- Supports the free side of a robot's crank in the foot of the lower arm.
- Datum: the crank's hub face, with distances outward from it.
- Crank: a bore of 60, 51 deep behind that face.
- Bearing: 6012 (60 x 95 x 18). Its seat in the arm runs from 8 to 30 out, and the bearing must be free to slide 2 either way in it.
- The inner ring must be located axially on the crank's side, and its shoulder may not exceed 71.
- Swings through 140° or less against the arm.
- Radial load 7.5 kN at rest, up to 26 kN in the worst start or stop.
- Greased, inside the arm.
- 1,000 a year.

To slide 2 mm either way in a seat that runs from 8 to 30 mm, the 18 mm bearing has to sit from 10 to 28. A collar 10 mm thick sets that distance. At 69 mm across it backs the inner ring without reaching the balls, and it also stops the pin against the hub when it is pressed in.

The shank is 50 mm long and 60.04 mm across, a press fit in the crank. The bearing's seat is 60.01 mm, a light grip that lets the ring go on without force through the balls.

The load acts 19 mm from the hub. At 26 kN that is 494 N m, or 23 MPa in a 60 mm section, so the bearing's bore sets the diameter and strength doesn't. Tempered 42CrMo4 bar keeps the press seat from bruising. The piece is turned, with 1 mm chamfers to start both fits.

CAD program (CadQuery, mm):

```python
"""Crank journal. The crank's hub face lies at z = -80, and outward is toward -Z."""

import cadquery as cq

TIGHT = 0.04  # a press fit between made pieces
LIGHT_SEAT = 0.01
CRANK_BEARING_D, CRANK_BEARING_W = 60, 18

FOOT_FLOOR = -88
JOURNAL_FLOAT = 2  # the crank's bearing may slide this far either way in the foot
CRANK_END = -80
JOURNAL_DEPTH = 50
COLLAR_START = FOOT_FLOOR - JOURNAL_FLOAT
JOURNAL_END = COLLAR_START - CRANK_BEARING_W
COLLAR_D = 69
CHAMFER = 1

bearing_seat = (
    cq.Workplane("XY", origin=(0, 0, JOURNAL_END))
    .circle((CRANK_BEARING_D + LIGHT_SEAT) / 2)
    .extrude(CRANK_BEARING_W)
    .faces("<Z")
    .edges()
    .chamfer(CHAMFER)
)

collar = (
    cq.Workplane("XY", origin=(0, 0, COLLAR_START))
    .circle(COLLAR_D / 2)
    .extrude(CRANK_END - COLLAR_START)
    .edges("%CIRCLE")
    .chamfer(CHAMFER)
)

crank_seat = (
    cq.Workplane("XY", origin=(0, 0, CRANK_END))
    .circle((CRANK_BEARING_D + TIGHT) / 2)
    .extrude(JOURNAL_DEPTH)
    .faces(">Z")
    .edges()
    .chamfer(CHAMFER)
)

result = collar.union(bearing_seat).union(crank_seat)
```
